Inside a robot vacuum's dust bin, a small fan draws air through the filter. This piece holds its motor and gathers the air. Datum: motor's axis at the motor's face; x to the robot's rear, y up, z toward the impeller.

- Motor: boss 10 mm across and 2 mm high, two M2.5 threads at y = ±8 mm, 3 mm deep, for screws 5 mm long.
- Impeller: 36 mm across, from z = 5.2 to 12.9 mm, counter-clockwise at 15,000 rpm.
- A flat inlet plate closes the fan at z = 13.5 mm, with 2.2 mm screws at (−19, −19), (−19, 19) and (19, 19).
- Air leaves toward the rear.
- Bin walls stand 24 mm above and below the axis, and 25 mm in front.
- Clean, filtered air; 2,000 a year.

Air collects round the impeller on its way to the outlet, so the passage should widen in the direction of turning. A true spiral isn't needed at this size. A round wall, set 0.8 mm to the rear and 0.8 mm down, leaves about 1.2 mm at the narrowest place and 3.4 mm just before the outlet. The outlet is an 18 mm gap in the rear wall.

Floor, wall and screw posts are one ABS moulding, drawn along the motor's axis with draft. ABS is stiff enough here and sees only clean air.

The floor is 2 mm thick, with a 10.1 mm hole that centres the motor on its boss. Pads raise the seats of the motor screws to 2.5 mm. A 5 mm screw then goes 2.5 mm into the 3 mm thread and stays clear of the rotor.

Three posts outside the round wall take the inlet plate's screws. Flat arms on the floor tie them to the middle. The posts reach 22.2 mm up, down and forward from the axis, and the round wall 23 mm down, inside the bin's walls.

CAD program (CadQuery, mm):

```python
"""Fan scroll. Off centre round the impeller, and open toward the exhaust slots."""

import math
import cadquery as cq

WALL = 2
PILOT_S = 1.7
CASE_H = 13.5
MOTOR_BOSS = 10
MOTOR_SCREW = 8
MOTOR_CLAMP = 2.5


def polar(r, angle, about=(0, 0)):
    return about[0] + r * math.cos(math.radians(angle)), about[1] + r * math.sin(math.radians(angle))


HORN_D = 6
FAN_LUGS = [(-19, -19), (-19, 19), (19, 19)]
SCROLL_R = 20.2
SCROLL_AT = (0.8, -0.8)


def lug_arm(lug, root_r=5, tip_r=2.5):
    """A flat arm from the middle of the floor, tapering to a round end at the lug."""
    way = math.degrees(math.atan2(lug[1], lug[0]))
    side = math.degrees(math.acos((root_r - tip_r) / math.hypot(*lug)))
    return (
        cq.Workplane("XY")
        .moveTo(*polar(root_r, way - side))
        .lineTo(*polar(tip_r, way - side, lug))
        .threePointArc(polar(tip_r, way, lug), polar(tip_r, way + side, lug))
        .lineTo(*polar(root_r, way + side))
        .close()
        .extrude(WALL)
    )


# The floor and wall of the scroll
scroll = cq.Workplane("XY").moveTo(*SCROLL_AT).circle(SCROLL_R + WALL).extrude(CASE_H, taper=1)
cavity = (
    cq.Workplane("XY", origin=(0, 0, CASE_H))
    .moveTo(*SCROLL_AT)
    .circle(SCROLL_R + 0.2)
    .extrude(WALL - CASE_H, taper=1)
    .faces("<Z")
    .edges()
    .fillet(WALL / 2)
)
exhaust = (
    cq.Workplane("XY", origin=(0, 0, CASE_H))
    .moveTo(15, -4)
    .rect(30, 18)
    .extrude(WALL - CASE_H, taper=1)
)
scroll = scroll.cut(cavity).cut(exhaust)

# Lugs and their posts
for lug in FAN_LUGS:
    scroll = scroll.union(lug_arm(lug))
posts = cq.Workplane("XY").pushPoints(FAN_LUGS).circle((HORN_D + 0.4) / 2).extrude(CASE_H, taper=1)
# A deep hole with draft; PILOT_S is its size half way down.
pilot_mouth = PILOT_S + CASE_H * math.tan(math.radians(0.5))
pilots = (
    cq.Workplane("XY", origin=(0, 0, CASE_H))
    .pushPoints(FAN_LUGS)
    .circle(pilot_mouth / 2)
    .extrude(-CASE_H, taper=0.5)
)
scroll = scroll.union(posts).cut(pilots)

# Pads under the screws' heads keep their tips clear of the rotor.
screws = [(0, MOTOR_SCREW), (0, -MOTOR_SCREW)]
pads = (
    cq.Workplane("XY", origin=(0, 0, WALL))
    .pushPoints(screws)
    .circle(5.4 / 2)
    .extrude(MOTOR_CLAMP - WALL)
)
boss_hole = cq.Workplane("XY").circle((MOTOR_BOSS + 0.1) / 2).extrude(WALL)
screw_holes = cq.Workplane("XY").pushPoints(screws).circle(2.8 / 2).extrude(MOTOR_CLAMP)

result = scroll.union(pads).cut(boss_hole).cut(screw_holes)
```
